In a rehabilitation trainer's leg drive, a five-rib PJ belt (pitch 2.34, 40 degree grooves) runs from this pulley to a 250 mm wheel on the crank shaft and must slow it 5:1. The pulley sits on a 12 mm shaft end with a key 4 wide, 10 long and 1.5 proud. It is clamped between a spacer ring and an end washer 15 in diameter; the shaft ends 14.5 beyond the ring. The crank sees up to 20 N m and 90 rpm, in both directions, with frequent reversals. The housing is dry but dusty with belt wear. Three hundred are built a year.

Five to one against a 250 mm wheel fixes the diameter at 50. The crank's 20 N m becomes 4 N m here, a belt pull of 4 / 0.025 = 160 N at 450 rpm.

The width is 15. Five grooves at 2.34 pitch leave a land of about 1.8 at each side, and the face stands 0.5 beyond the shaft's end, so the end washer clamps the pulley and not the shaft. Both faces are plain; the separate ring does the spacing.

On the key's 6 mm straight length, 4 N m at a radius of 6 gives 667 N on 9 mm², or 74 MPa. C45 bears that through reversals, and its grooves resist wear. I turn it from bar, cut the 2.2 deep grooves in the same setting as the bore so that they run true, then broach the 4 mm keyway 1.8 deep. Blackening is enough in a dry housing.

The model, in FreeCAD:

```python
"""Counter pulley."""

import math
import FreeCAD as App
import Part
from FreeCAD import Vector

B6001_BORE = 12
KEYS = {12: (4, 2.5, 1.8, 10), 15: (5, 3, 2.3, 12), 20: (6, 3.5, 2.8, 14)}  # DIN 6885 by shaft: width, depth in shaft and hub, length
RIBS, RIB_PITCH, RIB_ANGLE, GROOVE_DEPTH, GROOVE_FLOOR = 5, 2.34, 40, 2.2, 0.5  # ISO 9982 PJ
RIM_W = 15
EDGE = 0.5  # lead-in chamfer of turned pieces
COUNTER_PULLEY = 50


def outline(corners):
    """A face through corners (radius, z)."""
    points = [Vector(u, 0, v) for u, v in corners]
    return Part.Face(Part.makePolygon(points + points[:1]))


def turned(d, bore):
    """The half section that is revolved about Z."""
    outside, inside = d / 2, bore / 2
    return outline([
        (outside - EDGE, 0),
        (outside, EDGE),
        (outside, RIM_W - EDGE),
        (outside - EDGE, RIM_W),
        (inside + EDGE, RIM_W),
        (inside, RIM_W - EDGE),
        (inside, EDGE),
        (inside + EDGE, 0),
    ])


def keyway(d):
    width, _, depth, _ = KEYS[d]
    return Part.makeBox(d / 2 + depth, width, 200, Vector(0, -width / 2, -100))


RIB_PLACES = [(k - (RIBS - 1) / 2) * RIB_PITCH for k in range(RIBS)]
RIB_SLOPE = math.tan(math.radians(RIB_ANGLE / 2))

r, mouth = COUNTER_PULLEY / 2, GROOVE_FLOOR / 2 + (GROOVE_DEPTH + 0.2) * RIB_SLOPE

# Z runs from the outer face inward.
pulley = turned(COUNTER_PULLEY, B6001_BORE).revolve(Vector(0, 0, 0), Vector(0, 0, 1), 360)
for place in RIB_PLACES:
    z = RIM_W / 2 + place
    groove = outline([
        (r + 0.2, z - mouth),
        (r + 0.2, z + mouth),
        (r - GROOVE_DEPTH, z + GROOVE_FLOOR / 2),
        (r - GROOVE_DEPTH, z - GROOVE_FLOOR / 2),
    ])
    pulley = pulley.cut(groove.revolve(Vector(0, 0, 0), Vector(0, 0, 1), 360))
pulley = pulley.cut(keyway(B6001_BORE))

result = pulley
Part.show(result)
```
